This cover closes the motor room in a robot's elbow against dust, oil mist and knocks, and comes off for belt and cable work; 300 are needed a year. The housing's flat rim is the datum, with x along the forearm and z up from the elbow axis: the rim is 11 mm wide and spans x −25 to 194 and z 72 to 233, under a gasket 0.8 mm thick when squeezed, with M4 threads at (−15.6, 81.4), (65, 77), (144.4, 79.8), (189, 161.8), (145.8, 226.6), (70, 217), (−12.8, 196.4) and (−20, 150). The motor and its mount rise 33 mm above the rim over x 52 to 152, z 120 to 200, the motor's tail 23 mm over x −4 to 52, and two plugs, 15 mm thick, run from (63, 160) to (97, 120) and from (8, 160) to (41, 120), rising 50 and 40 mm. From the plugs' lower ends a 6 and a 5 mm lead turn down into the room.

A cover that gets knocked should be stiff but light, since it rides on the arm. A356 cast in sand needs only a simple pattern and no separate core, because the inside draws straight out.

The flange is 6 mm thick and follows the rim. It is faced for the gasket, and eight screws keep the pressure even. The main crown stands 38 mm high with a 4 mm roof, which clears the motor by about 2 mm. Raising the whole cover for the plugs would make a larger lump to catch on things, so only a local hump rises to 55 mm, again with about 2 mm to spare.

The walls lean 2° inside and out, so that pattern and sand part cleanly and the side wall stays about 4 mm thick up to the crown. The outside edges of crown and hump are broken against knocks by two flats, which follow a 4 mm radius on the crown and a 7 mm one on the hump. At a sharp corner round the hump's foot the casting could tear as it cools and a knock could start a crack, so a 3 mm fillet joins hump and crown. It takes up 2.9 mm of the crown's flat top. With 7 mm on the crown's edge too, only 0.4 mm would be left below and behind the hump; with 4 mm there is 3.4 mm.

The part in build123d (millimetres):

```python
"""Elbow cover. Its gasket face lies on z = 0 and its crown points to +z, out of the housing.
x is the housing's; y points down, so it is minus the height above the elbow axis."""

import math
from functools import cache
from typing import NamedTuple
from build123d import *

CUT = Mode.SUBTRACT
COARSE = {3: 0.5, 4: 0.7, 5: 0.8, 6: 1, 8: 1.25, 10: 1.5, 12: 1.75, 16: 2}
CLEAR = {3: 3.4, 4: 4.5, 5: 5.5, 6: 6.6, 8: 9, 10: 11, 12: 13.5}
DRILL_POINT = 140
DRAFT = 2
WAYS = {"+X": (1, 0, 0), "-X": (-1, 0, 0), "+Y": (0, 1, 0), "-Y": (0, -1, 0), "+Z": (0, 0, 1), "-Z": (0, 0, -1)}


def facing(way, x=0, y=0, z=0):
    """A plane through (x, y, z) that looks along way; its own x is X, or Y where it looks along X."""
    return Plane((x, y, z), x_dir=(0, 1, 0) if way[1] == "X" else (1, 0, 0), z_dir=WAYS[way])


def rounded(corners):
    """The corner circles of a polygon of (u, v) or (u, v, radius); a hollow corner gets a negative radius."""
    if sum(a[0] * b[1] - a[1] * b[0] for a, b in zip(corners, corners[1:] + corners[:1])) < 0:
        corners = corners[::-1]
    circles = []
    for before, here, after in zip(corners[-1:] + corners, corners, corners[1:] + corners[:1]):
        a, b = ((Vector(*p[:2]) - Vector(*here[:2])).normalized() for p in (before, after))
        radius, sine = here[2] if len(here) > 2 else 0, b.cross(a).Z
        centre = Vector(*here[:2]) + (a + b) * (radius / abs(sine) if radius else 0)
        circles.append((centre.X, centre.Y, math.copysign(radius, sine)))
    return circles


def inset(circles, by):
    return [(u, v, r - by) for u, v, r in circles]


def tangents(circles):
    """A string laid anticlockwise round the circles: where it meets, passes and leaves each one, and the radius."""
    pairs = zip(circles, circles[1:] + circles[:1])
    normals = [math.atan2(b[1] - a[1], b[0] - a[0]) - math.acos((a[2] - b[2]) / math.dist(a[:2], b[:2])) for a, b in pairs]
    arcs = []
    for (u, v, r), start, end in zip(circles, normals[-1:] + normals, normals):
        sweep = (end - start) % math.tau if r > 0 else -((start - end) % math.tau)
        arcs.append((*((u + r * math.cos(t), v + r * math.sin(t)) for t in (start, start + sweep / 2, end)), r))
    return arcs


def outline(circles, plane=Plane.XY):
    """The face inside a string round the circles."""
    arcs, edges = tangents(circles), []
    for (start, middle, end, radius), following in zip(arcs, arcs[1:] + arcs[:1]):
        edges += [Edge.make_three_point_arc(start, middle, end)] if radius else []
        edges.append(Edge.make_line(end, following[0]))
    return plane * Face(Wire(edges))


def drafted(plane, circles, height, edge=0, draft=DRAFT):
    """A cast block that narrows from the plane by the draft, its top edge broken by two flats that follow a radius."""
    lean = math.tan(math.radians(draft))
    levels = [(0, 0), (height - edge, (height - edge) * lean)]
    levels += [(height - edge + edge * math.sin(t), height * lean + edge * (1 - math.cos(t))) for t in (math.pi / 4, math.pi / 2)] if edge else []
    return Solid.make_loft([outline(inset(circles, by), plane.offset(z)).outer_wire() for z, by in levels], ruled=True)


class Holes(NamedTuple):
    """Like holes in one face. kind: "clear" (through), "blind", "tap" (blind), "nut" (tapped through), "ream" (blind) or "fit" (reamed through)."""

    face: Plane
    spots: list
    d: float
    depth: float
    kind: str = "clear"
    sunk: tuple = (0, 0)  # counterbore: diameter, depth
    fine: float = 0

    @property
    def pitch(self):
        return self.fine or COARSE[self.d]

    @property
    def drill(self):
        if self.kind in ("ream", "fit"):
            return self.d - (0.2 if self.d <= 13 else 0.5)
        return self.d if self.kind in ("clear", "blind") else round(self.d - self.pitch + 0.01, 1)

    @property
    def through(self):
        return self.kind in ("clear", "nut", "fit")

    @property
    def drilled(self):
        """Depth of the drill's full diameter."""
        return self.depth + (3 * self.pitch if self.kind == "tap" else 2 if self.kind == "ream" else 0)

    def places(self, lift=0):
        return [self.face.location * Pos(u, v, lift - self.sunk[1]) for u, v in self.spots]

    def threads(self):
        ends = [(a.position, b.position) for a, b in zip(self.places(), self.places(self.sunk[1] - self.depth))]
        return [{"male": False, "d": self.d, "pitch": self.pitch, "from": tuple(a), "to": tuple(b)} for a, b in ends]


def drill(*patterns, above=0, point=DRILL_POINT):
    """Cuts the holes of the patterns; above clears what stands over their faces."""
    for holes in patterns:
        r, (wide, deep), core = holes.d / 2, holes.sunk, holes.drill / 2
        corners = [(0, above), (wide / 2, above), (wide / 2, -deep), (r, -deep)] if wide else [(0, above), (r, above)]
        corners.append((r, -holes.depth))
        corners += [(core, -holes.depth), (core, -holes.drilled)] if holes.drilled > holes.depth else []
        corners.append((0, -holes.drilled - (0 if holes.through or holes.drill > 25 else core / math.tan(math.radians(point / 2)))))
        cutter = Solid.revolve(outline(rounded(corners), Plane.XZ), 360, Axis.Z)
        add([cutter.moved(holes.face.location * Pos(u, v)) for u, v in holes.spots], mode=CUT)


TUB = [(-5, 92, 20), (134, 98, 26), (152, 160, 42), (139, 210, 23), (10, 177, 35)]  # corner circles of the housing's rim: x of the centre, its height above the elbow axis, radius
TUB_RIM = 11
TUB_COVER_H = 38
HUMP, HUMP_H = [(13, 110, 20), (104, 110, 20), (72, 162, 18), (11, 162, 18)], 55  # of the cover, over the motor's plugs
TUB_SPOTS = [(u, -v) for u, v in [arc[1] for arc in tangents(inset(TUB, 5))] + [(65, 77), (70, 217), (-20, 150)]]


def flipped(circles):
    """The same outline, for a plane that looks the other way."""
    return [(u, -v, r) for u, v, r in circles[::-1]]


COVER_WALL = 4
TUB_COVER_FLANGE, TUB_COVER_MOUTH = 6, inset(flipped(TUB), TUB_RIM - 1 + COVER_WALL)
TUB_COVER_HOLES = Holes(facing("+Z", z=TUB_COVER_FLANGE), TUB_SPOTS, CLEAR[4], TUB_COVER_FLANGE, sunk=(8, 0.5))


@cache
def elbow_cover_body():
    with BuildPart() as body:
        add(drafted(Plane.XY, flipped(TUB), TUB_COVER_FLANGE, 1))
        add(drafted(Plane.XY.offset(2), inset(flipped(TUB), TUB_RIM - 1), TUB_COVER_H - 2, 4))  # a larger edge would leave no flat for the fillet round the hump
        fillet([edge for edge in body.edges() if abs(edge.center().Z - TUB_COVER_FLANGE) < 0.01 and edge.distance_to(body.faces().sort_by(Axis.Z)[0].outer_wire()) > 9], 2)
        hump = drafted(Plane.XY.offset(TUB_COVER_H / 2), flipped(HUMP), HUMP_H - TUB_COVER_H / 2, 7)
        add(hump)
        fillet([edge for edge in body.edges() if abs(edge.center().Z - TUB_COVER_H) < 0.01 and edge.distance_to(hump) < 0.01], 3)  # the hump's foot on the crown
    return body.part


def elbow_cover_room():
    hump = drafted(Plane.XY.offset(TUB_COVER_H / 2), inset(flipped(HUMP), COVER_WALL), HUMP_H - TUB_COVER_H / 2 - COVER_WALL, 3)
    return drafted(Plane.XY, TUB_COVER_MOUTH, TUB_COVER_H - COVER_WALL, 3) + hump


with BuildPart() as cover:
    add(elbow_cover_body())
    add(elbow_cover_room(), mode=CUT)
    drill(TUB_COVER_HOLES)

result = cover.part
```
